- Retains a plastic guide bush in a 14 mm hole through a 6 mm aluminium shelf. The bush has a flange above the shelf and comes out below it.
- Below the shelf the bush has a 13.35 mm neck. It ends in a barb, 14.05 mm across, that occupies 2.8 to 4 mm below the shelf's underside.
- A steel pin slides up and down in the bush and can drag it upward.
- A nut turns nearby: its axis is 23 mm from the bush's, its corners sweep a 12.7 mm radius.
- A moving bar comes to 16 mm below the shelf.
- To be fitted by hand from below, without tools. Damp and dust.
- Two per machine, 2,000 a year.

Fitting by hand means a snap ring. The bore is 13.4 mm, so the 14.05 mm barb has to force it open by 0.65 mm, nearly 5 per cent. A slit 2 mm wide through one side lets it open by bending, which strains the acetal by about 1 per cent. Acetal springs back from that; a metal ring would not give.

A closed ring could not be fitted by hand. Even with the bush sharing the stretch, it would squeeze the barb with about 700 N, and the barb's 19 degree slope and friction turn 0.6 of that into push: some 400 N, where thumbs manage about 100 N. The slit collar goes on with some 30 N.

The collar is 4 mm long, which fills the space between shelf and barb's end. Its lower 1.5 mm is bored out to 14.5 mm; once the barb is in there, the collar closes again and its step locks above the barb. That step lies 2.5 mm below the shelf and 0.3 mm above the barb, which takes up 0.1 mm each on shelf, bush and collar. A wide bore only 1.2 mm deep would put the step at 2.8 mm, just where the barb begins, and a shelf or collar 0.1 mm too thick would keep the barb from locking.

The nut leaves a radius of 23 − 12.7 = 10.3 mm. At 19.5 mm outside the collar stays 0.55 mm clear of its corners and still overlaps the shelf by more than 2 mm all round, but for the slit.

It is turned and bored from rod, then slit with a 2 mm saw; 2,000 such rings don't call for a mould.

The model, in OpenSCAD:

```openscad
// Bush collar. z = 0 is its lower end, 4 mm below the shelf's underside.

$fn = 96;

BUSH_D = 14;
// the collar snaps over a barb on the bush
BUSH_NECK = 13.4;
BUSH_BARB = 1.2;
// room above the barb, so that it locks whatever the tolerances
BUSH_BARB_PLAY = 0.3;
BUSH_COLLAR_D = 19.5;
BUSH_COLLAR_T = 4;
// the collar bends open here, and so goes on by hand
BUSH_COLLAR_SLIT = 2;

eps = 0.01;

module sleeve(outside, bore, length, lead = 0.3) {
    difference() {
        pin(outside, length, lead);
        translate([0, 0, -eps])
            cylinder(d = bore, h = length + 2 * eps);
    }
}

module pin(d, length, lead = 0.4) {
    r = d / 2;
    rotate_extrude()
        polygon([
            [0, 0],
            [r - lead, 0],
            [r, lead],
            [r, length - lead],
            [r - lead, length],
            [0, length]
        ]);
}

module collar() {
    difference() {
        sleeve(BUSH_COLLAR_D, BUSH_NECK, BUSH_COLLAR_T);
        translate([0, 0, -eps])
            cylinder(d = BUSH_D + 0.5, h = BUSH_BARB + BUSH_BARB_PLAY + eps);
        translate([0, -BUSH_COLLAR_SLIT / 2, -eps])
            cube([BUSH_COLLAR_D, BUSH_COLLAR_SLIT, BUSH_COLLAR_T + 2 * eps]);
    }
}

collar();
```
